Rain must stay out of a mower's electronics housing, whose lid comes off for service. Design the seal between lid and housing.

The housing's mouth is 357 × 356 mm, with a flat rim 20 mm wide all round. The rim's corners have a radius of 3 mm at the mouth and 8 mm outside. The lid is flat 3 mm aluminium. Sixteen standoffs of 7.1 mm diameter rise through the rim, on a line 12 mm outside the mouth, and stop the lid 2 mm above it. There are five along the front and five along the rear, 95 mm apart, and three more on each side between the corners, at a pitch of 95.25 mm. Their M4 screws can't squeeze the seal any further.

It sees splashing water, sun-warmed metal and years under compression. Demand is 300 a year plus spares.

The standoffs fix the gap at 2 mm, so the free choice is how thick and how soft the seal starts. I use closed-cell EPDM foam 3 mm thick. It closes to two thirds of its height, which takes up the waviness of a welded rim without bowing a 3 mm lid between its screws. Solid rubber squeezed by a third would push the lid up.

The ring is one piece, so there is no joint to leak. It is 18 mm wide and stays 1 mm back from both edges of the rim, so a small shift doesn't leave it hanging into the mouth.

The sixteen holes are 7.5 mm, an easy fit over the standoffs, which also hold the gasket in place while the lid goes on. Between the holes and the inner edge lies an unbroken band of 7.25 mm, and this does the sealing.

A steel-rule die cuts outline and holes in one stroke, and is cheap enough for this quantity.

The model, in CadQuery:

```python
"""Lid gasket. Closed-cell EPDM; the lid is screwed down on standoffs, which leave two thirds of it."""

import cadquery as cq

STANDOFF_HOLE = {3: 4.2, 4: 7.1}
SHEET = 3
TUB_Y = 178
TUB_FRONT, TUB_FLOOR, TUB_TOP = -235, 78, 295
TUB = [(TUB_FRONT, TUB_TOP), (TUB_FRONT, TUB_FLOOR), (135, TUB_FLOOR), (178, 180), (128, TUB_TOP)]
RIM_W = 20
LID_GASKET = 3
RIM_X = (TUB_FRONT + SHEET, TUB[-1][0] - SHEET)
LID_SCREW_OUT = 12
LID_SCREWS = [(RIM_X[0] - LID_SCREW_OUT + i * (RIM_X[1] - RIM_X[0] + 2 * LID_SCREW_OUT) / 4, j * (TUB_Y + LID_SCREW_OUT) / 2)
              for i in range(5) for j in range(-2, 3) if i in (0, 4) or abs(j) == 2]


def rim(out, radius):
    """The tub's mouth, grown by out."""
    return (
        cq.Workplane("XY")
        .center((RIM_X[0] + RIM_X[1]) / 2, 0)
        .rect(RIM_X[1] - RIM_X[0] + 2 * out, 2 * (TUB_Y + out))
        .extrude(LID_GASKET)
        .edges("|Z")
        .fillet(radius)
    )


screw_holes = (
    cq.Workplane("XY")
    .pushPoints(LID_SCREWS)
    .circle((STANDOFF_HOLE[4] + 0.4) / 2)
    .extrude(LID_GASKET)
)

gasket = rim(RIM_W - 1, 7).cut(rim(1, 4)).cut(screw_holes)

result = gasket
```
